In a gerotor pump, the outer rotor's axis must move to the opposite side of the shaft whenever rotation reverses. This part carries that rotor and makes the move.

- Housing: pocket 40 mm across and 12.5 ±0.015 mm deep, concentric with the shaft, with a small tool radius round its floor. End play 0.02 to 0.06 mm.
- Outer rotor: 31.95 mm across, axis 1.5 mm from the pocket's.
- Fixed stop: a 2.5 mm pin at radius 18.65 mm, standing 2.7 mm into the pocket from the cover. Swing 180°, within 2°. At each stop, the rotor's axis must stand 90° short of the pin, in the direction of rotation.
- Drag: a spring band, 0.4 mm thick and 5 mm wide, grips the rotor next to the pocket's floor. It is open for 34°, and one of its ends must push this part round.
- Reaction torque up to 0.89 N m, in oil; 6,000 a year.

The rotor needs a round seat that is off centre in a round pocket, which makes an eccentric ring: 39.8 mm outside, with a 32 mm bore set over by 1.5 mm. The play of 0.2 mm in the pocket lets it swing freely.

A track 3 mm deep in the cover-side face clears the pin for half a turn. Its end faces lie 1.25 mm past the centre line, which is the pin's radius, so the pin meets them 180° apart. The stop carries 0.89 N m / 18.65 mm = 48 N.

A recess in the other face holds the band. It leaves an ear of 30° in the band's 34° gap, for the band's end to push.

Both hollows open to a face, so the ring can be pressed and sintered. It is hardened against the rubbing rotor, then ground to 12.46 ±0.005 mm. A 0.3 mm chamfer clears the pocket's corner. Beside the track the wall is only 1.2 mm.

The model, in FreeCAD:

```python
"""Reversing ring. The drag band takes it half a turn along, until an end of its track meets the stop pin."""

import FreeCAD as App
import Part
from FreeCAD import Vector

POCKET_D, POCKET_H = 40, 12.5
OFFSET = 1.5
OUTER_D = 32
END_PLAY = 0.04
RING_PLAY = 0.2
RING_CHAMFER = 0.3  # clears the tool's radius in the pocket's corner
DRAG_W = 5
DRAG_ROOM = 0.6
RING_EAR_ARC = 30
ROTOR_W = POCKET_H - END_PLAY
STOP_D = 2.5
TRACK_R = 17.25
TRACK_H = 3

Z = Vector(0, 0, 1)


def stop_track():
    track = Part.makeBox(2 * POCKET_D, POCKET_D, TRACK_H, Vector(-POCKET_D, -STOP_D / 2, 0))
    # the core's seam faces -y, outside the track
    core = Part.makeCylinder(TRACK_R, TRACK_H).rotated(Vector(), Z, -90)
    return track.cut(core)


def open_ring(inner, outer, gap, height):
    """A ring about the origin that lacks gap degrees at the top."""
    ring = Part.makeCylinder(outer, height, Vector(), Z, 360 - gap)
    ring = ring.rotated(Vector(), Z, 90 + gap / 2)
    return ring.cut(Part.makeCylinder(inner, height))


DRAG_RECESS_H = DRAG_W + 0.3


def drag_recess():
    recess = open_ring(OUTER_D / 2 - 1, OUTER_D / 2 + DRAG_ROOM, RING_EAR_ARC, DRAG_RECESS_H)
    return recess.translated(Vector(0, -OFFSET, 0))


ring = Part.makeCylinder((POCKET_D - RING_PLAY) / 2, ROTOR_W)
ring = ring.makeChamfer(RING_CHAMFER, [e for e in ring.Edges if e.CenterOfMass.z < 0.01])
ring = ring.cut(Part.makeCylinder(OUTER_D / 2, ROTOR_W, Vector(0, -OFFSET, 0)))
ring = ring.cut(drag_recess())
ring = ring.cut(stop_track().translated(Vector(0, 0, ROTOR_W - TRACK_H)))

result = ring
Part.show(result)
```
